Between a gearmotor and the plastic pinion that drives a pool robot's track, this part passes 1.2 N m, or 3 N m when the track jams, and must leave the pinion free to find its own centre. From the shoulder where the 8 mm stainless shaft's two flats begin, 6 mm apart, the shaft runs 12 mm further and has an M3 hole in its end, by which a screw clamps an 8 mm spacer against this part; the pinion's bore starts at 0.5 mm, is 17.9 mm across, has six ribs 1.8 to 2.05 mm wide that reach in to 13.5 mm across, and closes to a shoulder at 13 mm. It runs wet in pool water, and 120,000 are wanted a year.

The shaft's flats decide the material. At 3 N m each flat pushes with about 850 N on half its width, which is 27 MPa on average and twice that at the edge. Plastic would creep there and work loose, so the hub is stainless steel.

At 120,000 a year sintering is the cheap way to make a splined outside and a flatted bore together. That asks for one level and straight walls, so the shape is the same from end to end.

The length is 12.5 mm. The shaft ends 0.5 mm inside it, so the screw clamps the hub and not the shaft's end, and 0.5 mm is left to the pinion's shoulder.

The outside is 16.6 mm, with six slots 3 mm wide down to 12.2 mm. That gives the pinion's ribs about half a millimetre all round. Under each slot 2 mm of steel remains round the bore, which has 0.03 mm of play on the shaft.

The part in OpenSCAD (millimetres):

```openscad
// Drive hub. Steel on the shaft's flats, so that no plastic bears on them.

$fn = 96;

DRIVE_HUB_X = [128.5, 141];
DRIVE_HUB_D = 16.6;
SPLINE_ROOT = 12.2;
SPLINES = 6;
SPLINE_SLOT = 3;
SHAFT_D = 8;
SHAFT_FLAT = 3;

// A motor shaft's end, with two flats.
module flatted(play = 0) {
    intersection() {
        circle(d = SHAFT_D + 2 * play);
        square([2 * (SHAFT_FLAT + play), 20], center = true);
    }
}

module splines(root, wide) {
    for (k = [0 : SPLINES - 1])
        rotate(360 * k / SPLINES)
            translate([root / 2, -wide / 2])
                square([DRIVE_HUB_D, wide]);
}

length = DRIVE_HUB_X[1] - DRIVE_HUB_X[0];

linear_extrude(height = length)
    difference() {
        circle(d = DRIVE_HUB_D);
        splines(SPLINE_ROOT, SPLINE_SLOT);
        flatted(0.03);
    }
```
